This part is the gearmotor-side frame of a belt conveyor's drive section, 1,524 mm long, and also joins it to both neighbours. Along from the lower joint and down from bed level, a 231 drum turns at (225, 230) and must come out sideways behind a bearing carrier with M12 screws on a 220 square; snubs' M12 screws sit at (1310, 110) and (1130, 300), the second shifting 12 at 30° to the bed; a 35 take-up shaft travels from 450 to 933 at 160 deep, with M12 screw tips 65 either side of it. M10 bolts take the bed at 102, 762 and 1,422, 28 deep, and the neighbours 56 and 105 beyond each joint, 28 and 70 deep; supports at 200 and 1,250 meet it 410 down, with M10 bolts 76 either side, as do cross ties with theirs at 59 and 1,400, all 443 from the belt's middle; M8 screws hold the take-up's guides at 439, 709 and 979, 91 and 229 deep, and its rod pulls on a lug welded outside at 1,068 to 1,083, 160 deep; guards screw on, the drum brings up to 11 kN, and a torque bracket with M12 bolts at 392 and 648, 299 and 371 deep, 3.4 kN; 300 a year.

One plate has to hold drum, snubs and take-up in line, so all their holes are laser-cut in a single sheet of 6 mm S235. One fold makes the bottom flange, which turns inward over the supports; the take-up's lug is then welded on, and the plate is tapped M6 for its guards and powder-coated.

- **Drum opening:** 240 across leaves 4.5 round the 231 drum, which can therefore be drawn out without parting the frame.
- **Take-up slot:** it is 44 wide and 633 long. The shaft's travel of 483 alone would need less, but the bearing's screw tips run in the same slot. About 44 of metal remains between it and the drum opening.
- **Snub slot:** the lower snub's screw moves 12 along a 30° slot to steer the belt.
- **Tongues:** level with its top, strips 81 high run on 190 and 240 past the joints. They take the neighbours' bolts, so the upper joint needs no separate plate. Each has a 22 hole for lifting the section.

CAD program (CadQuery, mm):

```python
"""Near drive plate."""

import cadquery as cq

M6 = 6
M12 = 12
CLEAR = {4: 4.5, 5: 5.5, 6: 6.6, 8: 9, 10: 11, 12: 13.5, 16: 17.5}
OVAL_BOLTS = 130
DRIVE_L = 1524
DRIVE_S = 305
BED_X = 470
ROWS = (-28, -70)  # bolt rows in the bed's side
SPLICE_BOLTS = (56, 105)  # from a bed's end
SEAT_X, SEAT_Y = 443, 76  # a support's bolts in the bottom flange: from the belt's middle, and either side of the support's own
WALL_T = 2.5
WALL_X = BED_X + WALL_T
SPLICE_Z = (-86, -12)
SHAFT_SLOT = 44
TRACKING = 12  # travel of the lower snub's screw in its slot
FLANGE_X = 420
PLATE_T, PLATE_R, PLATE_TOP = 6, 8, -5
PLATE_X = WALL_X + PLATE_T
DRIVE_D, DRIVE_ENDS, DRIVE_TONGUES = 410, (40, 1425), (-190, DRIVE_L + 240)
TONGUE_TAPER, TONGUE_TIP = 110, 8
DRIVE_BOLTS = [(y, ROWS[0]) for y in (102, 762, 1422)]
DRIVE_PULLEY, DRIVE_SNUBS = (225, -230), ((1310, -110), (1130, -300))
DRIVE_SNUB_SLANT = 30  # the lower snub steers the belt onto the drum, in slots that lie square to its load
BEARING_PLATE = 270
BEARING_PLATE_BOLTS = 220
DRUM_HOLE = 240
DRIVE_SEATS, DRIVE_TIES = (200, 1250), (59, 1400)
DRIVE_GUARD_Y = (80, 1385)
DRIVE_GUARD_SCREWS = (-180, -360)
DRIVE_SLING_HOLES = ((-160, -45), (DRIVE_L + 146, -52))  # in the tongues
TAKE_UP, TAKE_UP_TRAVEL = (750, -160), 483
CARRIAGE_Y = (-90, 135)
TAKE_UP_MIN = DRIVE_PULLEY[0] + BEARING_PLATE / 2 - CARRIAGE_Y[0]
GUIDE_Y = 709
GUIDE_BOLT_Z = 69
GUIDE_BOLTS = (-270, 0, 270)
TAKE_UP_GUARD_SCREWS = (500, 206)
GUARD_HOLE = 15
PIVOT_GUARD_SCREWS = ((24, -128), (360, -128))
ARM_EYE = (295, -105)
TORQUE_BOLTS = [(ARM_EYE[0] + y, ARM_EYE[1] + z) for y in (-128, 128) for z in (-36, 36)]
SLING_D = 22


def pairs(places):
    return [(y, z) for y in places for z in ROWS]


def grid(centre, du, dv):
    return [(centre[0] + u, centre[1] + v) for u in (-du / 2, du / 2) for v in (-dv / 2, dv / 2)]


def heavy_flange(y0, y1, z):
    """The bottom flange of a 6 mm side plate."""
    bend = PLATE_T + PLATE_R
    return (
        cq.Workplane("XZ", origin=(0, y0, 0))
        .moveTo(FLANGE_X, z)
        .lineTo(PLATE_X - bend, z)
        .tangentArcPoint((PLATE_X, z + bend), relative=False)
        .lineTo(PLATE_X, z + 30)
        .lineTo(WALL_X, z + 30)
        .lineTo(WALL_X, z + bend)
        .tangentArcPoint((PLATE_X - bend, z + PLATE_T), relative=False)
        .lineTo(FLANGE_X, z + PLATE_T)
        .close()
        .extrude(y0 - y1)
    )


DRIVE_SPLICE_BOLTS = pairs(DRIVE_L + d for d in SPLICE_BOLTS)
GUIDE_HOLES = [(GUIDE_Y + y, TAKE_UP[1] + z) for y in GUIDE_BOLTS for z in (-GUIDE_BOLT_Z, GUIDE_BOLT_Z)]
TORQUE_HOLES = [(DRIVE_PULLEY[0] + y, DRIVE_PULLEY[1] + z) for y, z in TORQUE_BOLTS]
TAKE_UP_GUARD_HOLES = grid((GUIDE_Y, TAKE_UP[1]), *TAKE_UP_GUARD_SCREWS)
DRIVE_GUARD_HOLES = [(y, z) for y in (DRIVE_GUARD_Y[0] - GUARD_HOLE, DRIVE_GUARD_Y[1] + GUARD_HOLE) for z in DRIVE_GUARD_SCREWS]
SEAT_HOLES = [(SEAT_X, y) for y in (*[p + d for p in DRIVE_SEATS for d in (-SEAT_Y, SEAT_Y)], *DRIVE_TIES)]

(y0, y1), (toe, tip), low, foot = DRIVE_ENDS, DRIVE_TONGUES, SPLICE_Z[0], PLATE_T + PLATE_R - DRIVE_D
top = [(toe, PLATE_TOP), (tip - TONGUE_TAPER, PLATE_TOP), (tip, low + TONGUE_TIP)]

plate = (
    cq.Workplane("YZ", origin=(WALL_X, 0, 0))
    .polyline([*top, (tip, low), (y1, low), (y1, foot), (y0, foot), (y0, low), (toe, low)])
    .close()
    .extrude(PLATE_T)
    .union(heavy_flange(y0, y1, -DRIVE_D))
)

plate = (
    plate.pushPoints([DRIVE_PULLEY])
    .circle(DRUM_HOLE / 2)
    .cutBlind(PLATE_T)
    # for the shaft and the tips of its bearing's screws
    .pushPoints([(TAKE_UP_MIN + TAKE_UP_TRAVEL / 2, TAKE_UP[1])])
    .slot2D(TAKE_UP_TRAVEL + OVAL_BOLTS - 2 * M12 + SHAFT_SLOT, SHAFT_SLOT)
    .cutBlind(PLATE_T)
    .pushPoints([*grid(DRIVE_PULLEY, BEARING_PLATE_BOLTS, BEARING_PLATE_BOLTS), DRIVE_SNUBS[0], *TORQUE_HOLES])
    .circle(CLEAR[12] / 2)
    .cutBlind(PLATE_T)
    .pushPoints([DRIVE_SNUBS[1]])
    .slot2D(TRACKING + CLEAR[12], CLEAR[12], DRIVE_SNUB_SLANT)
    .cutBlind(PLATE_T)
    .pushPoints([*DRIVE_BOLTS, *DRIVE_SPLICE_BOLTS, *pairs(-d for d in SPLICE_BOLTS)])
    .circle(CLEAR[10] / 2)
    .cutBlind(PLATE_T)
    .pushPoints(GUIDE_HOLES)
    .circle(CLEAR[8] / 2)
    .cutBlind(PLATE_T)
    .pushPoints([*TAKE_UP_GUARD_HOLES, *DRIVE_GUARD_HOLES, (PIVOT_GUARD_SCREWS[1][0] - DRIVE_S, PIVOT_GUARD_SCREWS[1][1])])
    .circle(M6 / 2)
    .cutBlind(PLATE_T)
    .pushPoints(DRIVE_SLING_HOLES)
    .circle(SLING_D / 2)
    .cutBlind(PLATE_T)
)

seat_holes = (
    cq.Workplane("XY", origin=(0, 0, -DRIVE_D))
    .pushPoints(SEAT_HOLES)
    .circle(CLEAR[10] / 2)
    .extrude(PLATE_T)
)

result = plate.cut(seat_holes)
```
